Lead the blower's air to the left side wall of a robot vacuum. Datum: floor under the robot's centre; x right, y forward, z up.

- Blower outlet: ends at x -60, y -12 to 10, z 30 to 45.5, 238 mm² free inside. It pushes in from the right.
- Wheel well: nearest faces x -100 and y -43.7.
- Roller housing: side face x -82.2.
- Dust bin's bay: wall at y -59.5, turning rearward at x -98.5.
- Outlet grille: flat, square to a bearing of 202°, back face 159.4 mm from the centre, slots 26.6 mm wide, z 30.4 to 46.
- Screw bosses for 2.9 mm screws: (-70, 17) and (-112, -76), tops at z 28.4.
- A flat lid will be welded on at z 45.6.

The air is filtered, at low pressure. 100,000 a year.

The path bends twice between fixed neighbours, so a closed pipe would trap its core. I make an open tray in ABS instead: the core lifts straight out, and the welded lid closes it.

The floor is 1.5 mm thick at z 28.4, directly on the bosses, and two lugs take the screws. Walls start at 1.7 mm and thin a little upward with draft. At the blower the tray is a square socket that overlaps the outlet by 4 mm with 0.2 mm of play at each side.

Between roller housing and wheel well only 17.8 mm is free. The duct takes 16.9 of it, which leaves 13.5 × 15.7 = 212 mm² inside. That is about a tenth less than the outlet and is the tightest place, so the outer corners before and after it have inside radii of 20 and 6 mm. Toward the grille it widens to 27.6 mm, covers all the slots, and ends 0.2 mm short of the plate.

The model, in build123d:

```python
"""Exhaust duct."""

import math
from build123d import *

THIN_WALL = 1.5
DRAFT = 0.6
THIN_CORNER_R = 0.8
CLEAR_D = 3.2
PANEL_ANGLES = (-22, 202)
PANEL_R = 161.2
PANEL_T = 1.8
AXLE_Y = -5
WELL = (102, 137, AXLE_Y - 36.5, AXLE_Y + 67)  # wheel well: x from and to, y from and to
BAY_X = 80.2
BLOWER_AT = (-22, 22)
BLOWER_Z = (30, 45.5)
OUTLET = (-38, -34, -12)  # from the blower's axis: its end in x, its sides in y
BULKHEAD_Y = -62
EXHAUST_SCREWS = [(-70, 17), (-112, -76)]
BIN_BAY_X = 96
ADD, CUT = Mode.ADD, Mode.SUBTRACT
FAR = 400


def polar(radius, angle, centre=(0, 0)):
    return centre[0] + radius * math.cos(math.radians(angle)), centre[1] + radius * math.sin(math.radians(angle))


def oblong(x0, x1, y0, y1, radius=0):
    with BuildSketch() as sketch:
        with Locations(((x0 + x1) / 2, (y0 + y1) / 2)):
            Rectangle(abs(x1 - x0), abs(y1 - y0))
        if radius:
            fillet(sketch.vertices(), radius)
    return sketch.sketch


def plate(width, depth, radius=0, at=(0, 0)):
    return oblong(at[0] - width / 2, at[0] + width / 2, at[1] - depth / 2, at[1] + depth / 2, radius)


def discs(diameter, points=((0, 0),)):
    with BuildSketch() as sketch:
        with Locations(*[tuple(p[:2]) for p in points]):
            Circle(diameter / 2)
    return sketch.sketch


def outline(*corners):
    """A polygon; a third number rounds that corner."""
    with BuildSketch() as sketch:
        with BuildLine():
            Polyline(*[c[:2] for c in corners], close=True)
        make_face()
        for x, y, radius in (c for c in corners if len(c) == 3):
            fillet(sketch.vertices().sort_by_distance((x, y, 0))[0], radius)
    return sketch.sketch


def drawn(sketch, root, tip, draft=DRAFT, on=Plane.XY):
    """The solids of a sketch, extruded between two levels of a plane, their sides leaning in toward the tip."""
    solids = []
    for face in sketch.faces():
        solid = Solid.extrude(face.moved(Location((0, 0, root))), (0, 0, tip - root))
        if draft:
            sides = [f for f in solid.faces() if abs(f.normal_at().Z) < 0.5]
            solid = solid.draft(sides, Plane((0, 0, root), z_dir=(0, 0, tip - root)), draft)
        solids.append(solid.moved(on.location))
    return solids


def level_edges(shape, z):
    return shape.edges().filter_by(lambda edge: all(abs(edge.position_at(t).Z - z) < 0.001 for t in (0, 0.5, 1)))


def rooted(solid, z, radius):
    """A wall or boss that starts at the level z, with a fillet all round its root."""
    slab = drawn(plate(2 * FAR, 2 * FAR), z, z - math.copysign(1, solid.center().Z - z), 0)[0]
    standing = (slab + solid).solid()
    return (standing.fillet(radius, level_edges(standing, z).filter_by(lambda edge: edge.length < 2 * FAR - 1)) - slab).solid()


def rise(sketch, root, tip, mode=ADD, draft=DRAFT, on=Plane.XY, pair=False, radius=0):
    """Extrude with draft; pair repeats the feature on the left side, and radius rounds its root."""
    solids = [rooted(s, root, radius) if radius else s for s in drawn(sketch, root, tip, draft, on)]
    add(solids + [s.mirror(Plane.YZ) for s in solids if pair], mode=mode)


def bore(diameter, points, mouth, floor, on=Plane.XY):
    """Cored pin holes."""
    rise(discs(diameter, points), mouth, floor, CUT, 0, on)


EXHAUST_Z = BLOWER_Z[0] - 0.1 - THIN_WALL


def exhaust_plan(inset=0, past=0):
    """From the blower's outlet, between roller and left wheel, to the grille; past lengthens both ends."""
    start, rear, front = BLOWER_AT[0] + OUTLET[0] + 4 + past, BLOWER_AT[1] + OUTLET[1] - 1.9 + inset, BLOWER_AT[1] + OUTLET[2] + 1.9 - inset
    left, right = -WELL[0] + 2.5 + inset, -BAY_X - 2.4 - inset
    ahead, behind = WELL[2] - 2.7 - inset, BULKHEAD_Y + 2.9 + inset
    bend = -BIN_BAY_X + 1.7 - 0.4 * inset  # round the corner of the bin's bay
    mouth = [[polar(side * (15.8 - inset), PANEL_ANGLES[1] + 90, polar(r, PANEL_ANGLES[1])) for r in (PANEL_R - 14, PANEL_R - PANEL_T - 0.2 + past)] for side in (-1, 1)]
    return outline((start, front), (left, front, 22 - inset), (left, ahead, 3.5 + inset), (mouth[0][0][0], ahead), mouth[0][1], mouth[1][1], (*mouth[1][0], 10),
                   (bend - 9.5, behind - 9.5, 4), (bend, behind, 7 + inset), (right, behind, 8 - inset), (right, rear, 2 + inset), (start, rear))


floor, top = EXHAUST_Z + THIN_WALL, BLOWER_Z[1] + 0.1
room = drawn(exhaust_plan(1.7, 2), floor, top, -DRAFT)[0]
socket = drawn(oblong(BLOWER_AT[0] + OUTLET[0] - 0.5, 0, -FAR, FAR), floor, top, -DRAFT)[0]  # square for the blower's outlet
with BuildPart() as duct:
    rise(exhaust_plan(), EXHAUST_Z, floor, draft=0)
    rise(exhaust_plan(), floor, top)
    add([room.fillet(THIN_CORNER_R, level_edges(room, floor)), room & socket], mode=CUT)
    for x, y in EXHAUST_SCREWS:
        rise(oblong(x - 4, x + 4, y + math.copysign(4, y), y - math.copysign(12, y), 3.5), EXHAUST_Z, floor, draft=0)
    bore(CLEAR_D, EXHAUST_SCREWS, EXHAUST_Z, floor)

result = duct.part
```
